- Job: freeze six tissue discs at once at −60 °C, on top of a Peltier module set into a freezing shelf.
- Each disc is 25 mm across, with a stem 5.92 mm thick and 9 mm long under its centre. Gloved hands drop the discs in and lift them out.
- Datum: centre of the shelf's pocket, which is 83 × 57 mm with 4.5 mm corners and 16 mm deep. The shelf itself is planned for about −45 °C. Sealant will fill the gap round the part.
- The module, 40 × 40 × 4 mm, lies at the centre of the pocket's floor. It needs even pressure and good thermal contact.
- The floor has two M3 threads, 33 mm either side of centre on the long axis.
- The top should lie level with the shelf, for wiping with 70% ethanol.
- Yearly need: 200.

Six discs must share the cold of a module that is only 40 mm square. Four of them have their centres 7 mm beyond its edge, so the cold has to spread sideways. That calls for a thick plate of a good conductor: aluminium 6061, milled and painted blue except underneath. The underside stays bare, because 0.06 mm of paint over the module's 40 × 40 mm would cost about 0.2 K for every watt.

The pocket's 16 mm less the module's 4 mm leaves 12 mm of thickness with the top level. The stem holes are 6.2 mm wide and 9.5 mm deep, so a 9 mm stem doesn't bottom and the disc rests on its face.

The holes stand 27 mm apart, which leaves 2 mm between discs. Two rows of three then fit on 80 × 54 mm with every disc fully on metal. This size also leaves 1.5 mm all round for sealant, which parts the plate from the warmer shelf.

Two M3 screws clamp plate and module. Their heads are countersunk because the corner discs lie partly over them.

The model, in build123d:

```python
"""Peltier plate. The origin is the centre of its underside, 4 mm above the middle of the pocket's floor."""

from build123d import *

X, Y, Z, O, CUT = Vector(1, 0, 0), Vector(0, 1, 0), Vector(0, 0, 1), (0, 0, 0), Mode.SUBTRACT
CLEAR = {3: 3.4, 4: 4.5, 5: 5.5, 6: 6.6, 8: 9}


def at(point, way=Z):
    """A place whose z points along way; where way lies level, its x points up."""
    return Plane(origin=point, x_dir=X if abs(way.Z) == 1 else Y if way.Z else Z, z_dir=way).location


COLD_SCREWS = (-33, 33)
COLD_W = 80
COLD_D = 54
COLD_T = 12
STATION_XS = (-27, 0, 27)
COLD_YS = (-13.5, 13.5)
STEM = 6


def block(xs, ys, zs, r=0, mode=Mode.ADD):
    prism([(xs[0], ys[0]), (xs[1], ys[0]), (xs[1], ys[1]), (xs[0], ys[1])], zs, r=r, mode=mode)


def slab(w, d, zs, r=0, mode=Mode.ADD):
    block((-w / 2, w / 2), (-d / 2, d / 2), zs, r, mode)


def prism(outline, span, plane=Plane.XY, r=0, mode=Mode.ADD):
    with BuildSketch(plane.offset(span[0])) as s:
        Polygon(*outline, align=None)
        if r:
            fillet(s.vertices(), r)
    extrude(s.sketch, span[1] - span[0], dir=plane.z_dir, mode=mode)


def rods(d, length, points=(O,), way=Z, mode=Mode.ADD):
    with Locations(*[at(p, way) for p in points]):
        Cylinder(d / 2, length, align=(Align.CENTER, Align.CENTER, Align.MIN), mode=mode)


def holes(d, depth, points=(O,), way=Z):
    rods(d, depth, points, way, CUT)


def sunk(d, depth, points, way=Z):
    with Locations(*[at(p, -way) for p in points]):
        CounterSinkHole(CLEAR[d] / 2, 1.12 * d, depth, 90)


def stations(ys, top):
    holes(STEM + 0.2, 9.5, [(x, y, top) for x in STATION_XS for y in ys], -Z)


with BuildPart() as p:
    slab(COLD_W, COLD_D, (0, COLD_T), 3)
    stations(COLD_YS, COLD_T)
    sunk(3, COLD_T, [(x, 0, COLD_T) for x in COLD_SCREWS], -Z)

result = p.part
```
